- The thumb moves this piece to lock and free a pair of snips. Datum: the lock's pin, 5.85 mm; x rearward, y outward.
- It is fixed to a 3 mm steel hook plate on that pin. The plate's dovetail is 3.4 mm wide at the root, 4.8 mm at the top, and ends at y = 14.5.
- It must also keep the plate central between handle walls 13.7 mm apart at the pin, each closing in by 1° toward the rear.
- It reaches out through a slot 7.6 mm wide, from x = -3.8 to 7.8, in a web whose outside is at y = 12.3. The slot's ends limit its swing to 18°. The grip covers the web; its back lies at y = 15.9, with a trough 8 mm wide for this piece.
- It carries a 3 mm ball and a spring 9 mm long, which press on one side wall with 5 N. Holes of 2.2 mm in that wall lie 14 mm from the pin, at 13° above the x axis and 5° below it.
- Wet or oily thumbs. 200,000 a year.

Moulding the slide round the finished hook saves a fastening: the dovetail keys it. PA6 is tough and slides well on the steel walls.

The pad is 7.6 mm long and 6 mm thick, so it passes the slot with 0.8 mm on each side. Its top lies 16.5 mm from the pin, which makes the thumb's travel 5.2 mm. Five low ribs give grip while the snips are locked, when the top stands 0.6 mm above the grip's back.

Swung 18° to free the snips, the pad's middle lies at 16.5 cos 18° = 15.7 mm, 0.2 mm below the grip's back, and a wet or oily thumb finds too little to push it forward again. This need is missed. SLIDE_R must grow from 16.5 to 18 mm: the middle then lies at 17.1 mm, 1.2 mm above the grip's back, and the travel becomes 5.7 mm. The trough is open at the top, so the higher pad still fits.

A 10 mm hub round the pin fills the space between the walls, less 0.2 mm a side, and so centres the hook.

A 3 mm arm carries a 6.4 mm barrel out to the detent's radius. Its blind 3.1 mm bore guides ball and spring and opens toward the wall with the holes. Leaving a hole takes about 5 N at the thumb before friction.

Hub and barrel have 1° of draft each way from the middle plane, where the mould parts.

The model, in OpenSCAD:

```openscad
// Thumb slide. Moulded round the hook: a ribbed pad, the hub, and the detent's barrel.

$fn = 96;
eps = 0.01;

LOCK_PIN = [69.5, 11.5];
SHEET = 1.8;
STEP_X = 55;
STEP_RUN = 5;
CHANNEL_HALF = 8.8;  // half the handle's width where its taper begins
CHANNEL_TAPER = 1;  // in degrees a side
LOCK_HALF = CHANNEL_HALF - (LOCK_PIN.x - STEP_X - STEP_RUN) * tan(CHANNEL_TAPER);
PIN_HOLE = 6;
HOOK_T = 3;
// a dovetail, which keys the thumb slide
TAIL_W = 3.4;
TAIL_FLARE = 0.7;
TAIL_TOP = 14.5;
HOOK_BACK = 7;
HOOK_R = 1.5;
HOOK_FRONT = [[-6.2, 4.5, 4], [-6.5, -6, 0]];  // x, y, radius
SLIDE_R = 16.5;
SLIDE_L = 7.6;
RIB_COUNT = 5;
RIB_PITCH = 5.2;  // degrees
RIB_H = 0.4;
SLIDE_W = 6;  // it passes through the handle's slot
// its hub centres the hook in the channel
HUB_D = 10;
HUB_PLAY = 0.2;
SLIDE_DRAFT = 1;
BALL_D = 3;
DETENT_R = 14;
DETENT_FROM = 13;
DETENT_HOLE = 2.2;
DETENT = DETENT_R * [cos(DETENT_FROM), sin(DETENT_FROM)];
DETENT_HALF = LOCK_HALF - DETENT.x * tan(CHANNEL_TAPER) - SHEET;  // of the room between the walls
BALL_DROP = BALL_D / 2 - sqrt(pow(BALL_D, 2) - pow(DETENT_HOLE, 2)) / 2;
BALL_Z = BALL_D / 2 - BALL_DROP - DETENT_HALF;
ARM_W = 3;
BARREL_D = 6.4;
BARREL_BORE = 3.1;
BARREL_HALF = DETENT_HALF - 2 * HUB_PLAY;
DETENT_WIRE = 0.45;
DETENT_L = 9;
DETENT_Z = BALL_Z + sqrt(DETENT_WIRE * (BALL_D - DETENT_WIRE));  // where the spring sits on the ball

// The corners of the hook's tail, from its rear root round to its front root.
function hook_tail() =
    let (half = [
        [TAIL_W / 2, HOOK_FRONT[0].y + HOOK_R, HOOK_R],
        [TAIL_W / 2 + TAIL_FLARE, TAIL_TOP, 1]
    ])
    concat(half, [for (i = [1, 0]) [-half[i].x, half[i].y, half[i].z]]);

// The arc of radius r that rounds corner c, between its neighbours p and n.
function corner_arc(p, c, n, r, steps = 24) =
    let (
        u = (p - c) / norm(p - c),
        v = (n - c) / norm(n - c),
        bisector = (u + v) / norm(u + v),
        half = acos(u * v) / 2,
        centre = c + bisector * r / sin(half),
        middle = atan2(-bisector.y, -bisector.x),
        sweep = -sign(cross(u, v)) * (90 - half)
    )
    [for (i = [0 : steps])
        let (a = middle + sweep * (2 * i / steps - 1))
        centre + r * [cos(a), sin(a)]];

// A polygon from corners of [x, y, radius]; a radius of 0 leaves the corner sharp.
module rounded_polygon(corners) {
    count = len(corners);
    xy = [for (c = corners) [c.x, c.y]];
    polygon([
        for (i = [0 : count - 1])
            each corners[i].z > 0
                ? corner_arc(xy[(i + count - 1) % count], xy[i], xy[(i + 1) % count], corners[i].z)
                : [xy[i]]
    ]);
}

// The part of the hook that the slide is moulded round, rounded where its corners have a radius.
module hook_top() {
    linear_extrude(HOOK_T, center = true)
        rounded_polygon(concat(
            hook_tail(),
            HOOK_FRONT,
            [[HOOK_BACK, HOOK_FRONT[1].y, 0], [HOOK_BACK, HOOK_FRONT[0].y, 4]]
        ));
}

// For the ball and its spring; it is open at -z, toward the wall with the holes.
module detent_bore() {
    length = DETENT_Z + DETENT_L + BARREL_HALF + eps;
    translate([DETENT.x, DETENT.y, -BARREL_HALF - eps])
        cylinder(
            h = length,
            r1 = BARREL_BORE / 2 + length * tan(SLIDE_DRAFT / 2),
            r2 = BARREL_BORE / 2
        );
}

module pad() {
    intersection() {
        circle(SLIDE_R - RIB_H, $fn = 360);
        translate([-SLIDE_L / 2, 0])
            square([SLIDE_L, SLIDE_R]);
    }
}

module ribs() {
    rib_span = RIB_PITCH * (RIB_COUNT - 1);
    for (i = [0 : RIB_COUNT - 1])
        rotate(90 - rib_span / 2 + i * RIB_PITCH)
            translate([SLIDE_R - 1.5 * RIB_H, 0])
                circle(1.5 * RIB_H);
}

module arm() {
    rotate(DETENT_FROM)
        translate([0, -ARM_W / 2])
            square([DETENT_R, ARM_W]);
}

// Widest at z = 0, with draft toward both ends.
module boss(d, half) {
    end_r = d / 2 - half * tan(SLIDE_DRAFT);
    rotate_extrude()
        polygon([[0, -half], [end_r, -half], [d / 2, 0], [end_r, half], [0, half]]);
}

module slide() {
    linear_extrude(SLIDE_W, center = true) {
        pad();
        ribs();
        arm();
    }
    boss(HUB_D, LOCK_HALF - SHEET - HUB_PLAY);
    translate(DETENT)
        boss(BARREL_D, BARREL_HALF);
}

difference() {
    slide();
    cylinder(h = 2 * LOCK_HALF, d = PIN_HOLE, center = true);
    hook_top();
    detent_bore();
}
```
